- Closes the rear of a servo motor's body tube, carries the rear bearing and houses the encoder. IP65.
- Datum: joint with the tube; minus is rearward. Angles run anticlockwise from the right-hand horizontal, seen from the front.
- Tube: bore 122.4 x 7 deep, O-ring 120 x 1.5, four M5 threads on a 134 circle at 32° and every 90°, 3 mm dowel at radius 64, 76.5°, standing out 4.
- Bearing 20 x 47 x 14 from +10 to -4, sliding; wave washer behind it, 2.5 high when fitted; O-ring 47 x 1.5 at +3 against creep. 410 N radial, 185 N axial.
- Encoder arm: two M3 at 36 either side of the axis, on faces at -14.
- Power header, 23 x 9, passes through at 49 above the axis, and two 1 mm thermistor leads beside it, at radius 52.5, 105°.
- Cover: joint at -45, spigot 122.36 x 6 with an O-ring 120 x 1.5, M3 screws on the 134 circle at 58° and every 90°.
- Connector on top at -27: base 25.6 square, M3 at 19.8 square, 16 port, gasket 17 x 22 x 1.
- An M4 earth point. 5,000 a year.

One A380 die casting can be bearing wall, encoder chamber and connector seat together.

A wall about 4 thick crosses the front. Its 56 mm hub reaches 11 forward around the bearing, and the seat's floor lies at -6.5 to leave the washer its 2.5. The creep groove is cut to 49.5, so the cord is squeezed by 0.25 and about 3.1 of hub remains outside it.

A curved window, 12.2 wide at its narrow end, lets the power header through. Seven ribs stiffen the wall at 45 degree steps; the eighth place is the window's. Bosses for the encoder arm and the earth screw are faced at -14.

On top, a bare pad is milled about 0.4 into the drafted flat. The gasket's recess is 0.8 deep, so metal meets metal and the rubber is squeezed by a fifth. The connector's screw holes break into the chamber, so their threads need sealing adhesive.

The model, in CadQuery:

```python
"""Rear housing. Its joint with the tube is z = 0; the ..._Z constants count from the motor's mounting face, 232 ahead of that joint."""

from math import cos, radians, sin, tan
import cadquery as cq

FRAME = 130
NOTCH, NOTCH_R, EDGE_R = 23, 12, 1.2  # corner reliefs that give a key room at the mounting bolts
SHIELD_L = 26
HOUSING_L = 206
REAR_L = 45
HOUSING_Z = -SHIELD_L
REAR_Z = HOUSING_Z - HOUSING_L
TIE_PCD, TIE_ANGLE = 134, 32  # M5 screws, in one lobe at each corner
LOBE_ANGLE = 90 - TIE_ANGLE  # the other lobe
DOWEL_D = 3
DOWEL_R = 64
DOWEL_ANGLE = 76.5
DOWEL_PLAY = 0.03
DOWEL_HOLE = 5
REGISTER_D, REGISTER_L = 122.4, 7
SPIGOT_D, SPIGOT_L, SPIGOT_BORE = REGISTER_D - 0.04, 6, 117
ORING_D = 120
ORING_GROOVE = 2
ORING_AT = 3
LEAD = 0.5  # lead-in chamfers
STOCK, WALL, RIB = 0.5, 4, 3
LOBE_CORE_D, SIDE_CORE, SIDE_CORE_R, SIDE_CORE_ANGLE = 8.5, (11, 4.4), 64.6, 21  # cores that thin the lobes
CHAMBER_D, REAR_HUB_D, REAR_HUB_H, REAR_LIP_D, REAR_LIP_T, REAR_RIB_H = 119, 56, 11, 30, 3, 4
WINDOW_R, WINDOW_W, WINDOW_ARC = 49.5, 13, 56  # for the leads
REAR_SINK_D = 9.5
REAR_SINK = 6
BOSS_D, BOSS_Z, EARTH_R, EARTH_ANGLE = 8.6, -246, 44, 135
ARM_THREAD, EARTH_THREAD = (7, 9), (8.5, 10.5)  # tapped and drilled depths
REAR_BEARING, REAR_BEARING_Z = (20, 47, 14), -222  # 6204
WASHER_Z = REAR_BEARING_Z - REAR_BEARING[2]
WASHER_H = 2.5
CREEP_GROOVE_D, CREEP_Z = 49.5, WASHER_Z + REAR_BEARING[2] / 2  # an O-ring lets the rear outer ring slide but not turn
SEAT_PLAY = 0.02
ARM_SLOT_R = 36
CONNECTOR_Z = -259
BASE_HOLES = 19.8
PORT_D, PAD_W, PAD_R, PAD_DEPTH = 16, 27, 3.5, 0.8  # the base is screwed down on bare metal
GASKET_SEAT_D = 22.5
GASKET_SEAT = 0.8
PAD_Y = FRAME / 2 - PAD_DEPTH
TAP_DRILL = {3: 2.5, 4: 3.3, 5: 4.2, 8: 6.8}
CLEARANCE = {3: 3.4, 4: 4.5, 5: 5.5}


def polar(r, angle):
    return r * cos(radians(angle)), r * sin(radians(angle))


TIES = [polar(TIE_PCD / 2, TIE_ANGLE + 90 * k) for k in range(4)]
LOBES = [polar(TIE_PCD / 2, LOBE_ANGLE + 90 * k) for k in range(4)]
DOWEL = polar(DOWEL_R, DOWEL_ANGLE)
EARTH = polar(EARTH_R, EARTH_ANGLE)
ARM_FEET = [(ARM_SLOT_R, 0), (-ARM_SLOT_R, 0)]
BASE_SCREWS = [(a * BASE_HOLES / 2, b * BASE_HOLES / 2) for a, b in ((1, 1), (-1, 1), (-1, -1), (1, -1))]


def half_section(*points):
    """The section (radius, z) of a round feature."""
    return cq.Workplane("XZ").polyline(points).close()


def disc(d, spots):
    return cq.Sketch().push(spots).circle(d / 2).reset()


def cylinders(d, spots, z, height):
    return cq.Workplane("XY", origin=(0, 0, z)).pushPoints(spots).circle(d / 2).extrude(height)


def drafted(sketch, z0, z1, angle, radius=0):
    """Bosses or cores that narrow from the sketch at z0 to z1, where their edge is rounded."""
    bodies = cq.Workplane("XY", origin=(0, 0, z0)).placeSketch(sketch).extrude(z1 - z0, taper=angle)
    if radius:
        bodies = bodies.faces(">Z" if z1 > z0 else "<Z").edges().fillet(radius)
    return bodies


def rearward(tool, spot, z):
    return tool.rotate((0, 0, 0), (1, 0, 0), 180).translate((*spot, z))


def drilled(d, depth):
    """A blind hole down from z = 0, with the drill's point."""
    return half_section((0, 0), (d / 2, 0), (d / 2, -depth), (0, -depth - d / 2 * tan(radians(20)))).revolve()


def tapped(d, thread, depth):
    return drilled(TAP_DRILL[d], depth).union(cylinders(d, [(0, 0)], 0, -thread))


def reamed(d, depth):
    return drilled(round(d) - 0.1, depth + 0.5).union(cylinders(d, [(0, 0)], 0, -depth))


def frame_outline():
    inner = FRAME / 2 - NOTCH
    return (
        cq.Sketch()
        .rect(FRAME, 2 * inner)
        .rect(2 * inner, FRAME)
        .clean()
        .vertices(cq.selectors.BoxSelector((-inner - 1, -inner - 1, -1), (inner + 1, inner + 1, 1)))
        .fillet(NOTCH_R)
        .reset()
        .vertices("<X or >X or <Y or >Y")
        .fillet(EDGE_R)
        .reset()
    )


def side_cores():
    """Slots that thin the wall on the way into each lobe."""
    length, width = SIDE_CORE
    s = cq.Sketch()
    for side in (1, -1):
        s = (
            s.parray(SIDE_CORE_R, side * SIDE_CORE_ANGLE, 360, 4)
            .slot(length - width, width, 90 - 7 * side)
            .reset()
        )
    return s


def cast_spigot(z, way):
    r = SPIGOT_D / 2 + STOCK
    return half_section((SPIGOT_BORE / 2, z), (r + 0.2, z), (r - 0.1, z + way * SPIGOT_L), (SPIGOT_BORE / 2 + 0.3, z + way * SPIGOT_L))


def joint_cut(z, way):
    """What the lathe takes from a joint face at z, and from the spigot that points along way."""
    r, near, far = SPIGOT_D / 2, ORING_AT - ORING_GROOVE / 2, ORING_AT + ORING_GROOVE / 2
    points = [(FRAME, 0), (r, 0), (r, near), (ORING_D / 2, near), (ORING_D / 2, far), (r, far),
              (r, SPIGOT_L - LEAD), (r - LEAD, SPIGOT_L), (FRAME, SPIGOT_L)]
    return half_section(*[(a, z + way * b) for a, b in points])


def register_cut(z, way):
    """A register that opens at z and runs in along way, with a lead-in for the O-ring."""
    r = REGISTER_D / 2
    return half_section((0, z), (r + 0.4, z), (r, z + way), (r, z + way * REGISTER_L), (0, z + way * REGISTER_L))


def rear_housing_casting():
    end, seat, floor, boss = -REAR_L - STOCK, REAR_BEARING[1] / 2, WASHER_Z - WASHER_H - REAR_Z, BOSS_Z - REAR_Z - STOCK
    rib_top = -WALL - REAR_RIB_H
    bosses = disc(BOSS_D, [*ARM_FEET, EARTH])
    pockets = (
        cq.Sketch()
        .circle(CHAMBER_D / 2)
        .circle(REAR_HUB_D / 2, mode="s")
        .parray(40, 135, 270, 7)
        .rect(50, RIB, mode="s")
        .reset()
        .slot(2 * ARM_SLOT_R, BOSS_D + 0.4, mode="s")
        .push([EARTH])
        .circle((BOSS_D + 0.4) / 2, mode="s")
        .reset()
        .clean()
        .vertices()
        .fillet(2)
        .reset()
    )
    start, stop = 90 - WINDOW_ARC / 2, 90 + WINDOW_ARC / 2
    window = (
        cq.Sketch()
        .arc((0.0, 0.0), WINDOW_R + WINDOW_W / 2, start, WINDOW_ARC)
        .arc(polar(WINDOW_R, stop), WINDOW_W / 2, stop, 180)
        .arc((0.0, 0.0), WINDOW_R - WINDOW_W / 2, stop, -WINDOW_ARC)
        .arc(polar(WINDOW_R, start), WINDOW_W / 2, start + 180, 180)
        .assemble()
    )
    body = (
        drafted(frame_outline(), STOCK, end, 0.75)
        .union(cast_spigot(0, 1).revolve())
        .union(drafted(disc(REAR_HUB_D, [(0, 0)]), STOCK, REAR_HUB_H, 2, 1))
    )
    # Encoder chamber and bearing seat
    body = body.cut(half_section(
        (0, end), (REGISTER_D / 2 - STOCK, end), (CHAMBER_D / 2, rib_top), (REAR_HUB_D / 2, rib_top),
        (REAR_HUB_D / 2 - 1, floor - REAR_LIP_T), (REAR_LIP_D / 2 + 0.3, floor - REAR_LIP_T), (REAR_LIP_D / 2, floor + STOCK),
        (seat - 0.9, floor + STOCK), (seat - 0.25, REAR_HUB_H), (0, REAR_HUB_H)).revolve())
    body = (
        body.cut(drafted(pockets, rib_top, -WALL + STOCK, 5, 1.2))
        .union(drafted(bosses, rib_top, boss, 2))
        .cut(drafted(window, -WALL, STOCK, 5))
    )
    # Cored holes
    body = body.cut(drafted(disc(LOBE_CORE_D, LOBES), STOCK, 7 - REAR_L, 1.6, 1))
    for mouth, tip in ((STOCK, 3 - REAR_L / 2), (end, -3 - REAR_L / 2)):
        body = body.cut(drafted(side_cores(), mouth, tip, 1.8, 1))
    return (
        body.cut(drafted(disc(CLEARANCE[5] + 2.2, TIES), STOCK, end + REAR_SINK, 1.55))
        .cut(drafted(disc(REAR_SINK_D - 0.6, TIES), end, end + REAR_SINK, 4))
    )


seat, floor, boss = (REAR_BEARING[1] + SEAT_PLAY) / 2, WASHER_Z - WASHER_H - REAR_Z, BOSS_Z - REAR_Z
pad = cq.Plane(origin=(0, PAD_Y, CONNECTOR_Z - REAR_Z), xDir=(1, 0, 0), normal=(0, 1, 0))
body = (
    rear_housing_casting()
    .cut(joint_cut(0, 1).revolve())
    .cut(half_section((0, floor), (seat, floor), (seat, REAR_HUB_H - LEAD), (seat + LEAD, REAR_HUB_H), (0, REAR_HUB_H)).revolve())
    .cut(cylinders(CREEP_GROOVE_D, [(0, 0)], CREEP_Z - REAR_Z - ORING_GROOVE / 2, ORING_GROOVE))
    .cut(cq.Workplane("XY", origin=(0, 0, -REAR_L)).rect(2 * FRAME, 2 * FRAME).extrude(-10))
    .cut(register_cut(-REAR_L, 1).revolve())
    .cut(cylinders(REAR_SINK_D, TIES, -REAR_L, REAR_SINK))
    .cut(cylinders(3, LOBES, -REAR_L, 8))
    .cut(cylinders(BOSS_D + 1, [*ARM_FEET, EARTH], boss, -STOCK))
)
for foot in ARM_FEET:
    body = body.cut(rearward(tapped(3, *ARM_THREAD), foot, boss))
body = (
    body.cut(rearward(tapped(4, *EARTH_THREAD), EARTH, boss))
    .cut(reamed(DOWEL_D + DOWEL_PLAY, DOWEL_HOLE).translate((*DOWEL, 0)))
)
# Pad, gasket recess, port and screw holes for the connector
result = (
    body.cut(cq.Workplane(pad).rect(PAD_W, PAD_W).extrude(2).edges("|Y").fillet(PAD_R))
    .cut(cq.Workplane(pad).circle(GASKET_SEAT_D / 2).extrude(-GASKET_SEAT))
    .cut(cq.Workplane(pad).circle(PORT_D / 2).extrude(-8))
    .cut(cq.Workplane(pad).pushPoints(BASE_SCREWS).circle(3 / 2).extrude(-8))
)
```
